When someone walks this pallet truck by its tiller and gets pinned, the bumper's safety edge meets the legs first and stops it. If he or she leans in over the bumper, the end of the tiller's head meets the body. A pad there has to work a switch that stops the truck. One in each truck, 200 a year.

- It should cover most of the head's end, which is about 84 x 80 mm.
- The switch's plunger sticks out of the middle: 10 mm square, ending 20.5 mm above the head's end, with an M4 thread in its tip. It travels 2 mm and is the pad's only support.
- A push anywhere on the pad must reach the plunger without the pad turning on it.
- The pad mustn't touch the head before the switch has worked.
- It presses on a person, so no hard edges. It should be easy to see.
- No tool with moving side parts.

I make it a hollow cap, 80 x 76 mm and 22.5 mm high, with an even wall of 2.5 mm. Its rim stands 3 mm above the head, so 1 mm is left when the switch has travelled its 2 mm.

Inside, a square socket 8 mm deep fits over the plunger with 0.2 to 0.35 mm of play and stops the pad from turning. An M4 screw through the top pulls it down flat on the plunger's tip, which stops it from tipping. With the screw loose, the rim could tip down by about 1.2 mm, more than the 1 mm that is left, so the screw goes in with thread locker.

On a plain top, the screw's button head, 7.6 mm wide, would stand 2.2 mm proud in the middle of the face that presses on the body: a hard edge. So it sinks into a recess 9 mm wide and 2.5 mm deep, whose edge has a 1 mm radius, and lies 0.3 mm under the face. The recess makes the pad 22.5 mm high instead of 20: the socket's floor lies 17.5 mm above the rim, which leaves 2.5 mm under the head. Round the recess, over the socket, the top is 5 mm thick, so the face may draw in slightly there as it cools; that leaves no edge.

Against the body, the corners have a 20 mm radius and the upper edge 14 mm. The sides lean in by 8°, which also frees the part from its mould. The socket has 0.6° of draft. Everything opens along one axis, so a plain two-part mould does.

Glass-filled nylon keeps the thin socket stiff, and it is coloured red right through, so scratches don't show.

The model, in CadQuery:

```python
"""Belly pad."""

import cadquery as cq

CLEAR = {3: 3.4, 4: 4.5, 5: 5.5, 6: 6.6, 8: 9, 10: 11, 12: 13.5}  # clearance holes, ISO 273 medium
KNOB_T = 2.5
PAD = (80, 76, 22.5)
PLUNGER_W = 10
SOCKET_L = 8
RECESS_D, RECESS_H, RECESS_R = 9, 2.5, 1  # for the screw's head: width, depth, and radius of its edge


def rounded_rect(length, width, radius):
    return cq.Sketch().rect(length, width).vertices().fillet(radius)


def pad_body(inset=0):
    length, width, height = PAD
    return (
        cq.Workplane("XY")
        .placeSketch(rounded_rect(length - 2 * inset, width - 2 * inset, 20 - inset))
        .extrude(height - inset, taper=8)
        .faces(">Z")
        .edges()
        .fillet(14 - inset)
    )


top = PAD[2] - KNOB_T
floor = top - RECESS_H  # of the socket, on the plunger's tip

socket = (
    cq.Workplane("XY", origin=(0, 0, floor - SOCKET_L))
    .placeSketch(rounded_rect(PLUNGER_W + 3.6, PLUNGER_W + 3.6, 1.5))
    .extrude(SOCKET_L + RECESS_H, taper=-0.6)
)
plunger_hole = (
    cq.Workplane("XY", origin=(0, 0, floor - SOCKET_L))
    .rect(PLUNGER_W + 0.35, PLUNGER_W + 0.35)
    .extrude(SOCKET_L, taper=0.6)
)

pad = pad_body().cut(pad_body(KNOB_T)).union(socket).cut(plunger_hole)
pad = (
    pad.faces(">Z")
    .workplane(origin=(0, 0, PAD[2]))
    .cboreHole(CLEAR[4], RECESS_D, RECESS_H)
)
pad = (
    pad.faces(">Z")
    .edges(cq.selectors.NearestToPointSelector((0, 0, PAD[2])))
    .fillet(RECESS_R)
)

result = pad
```
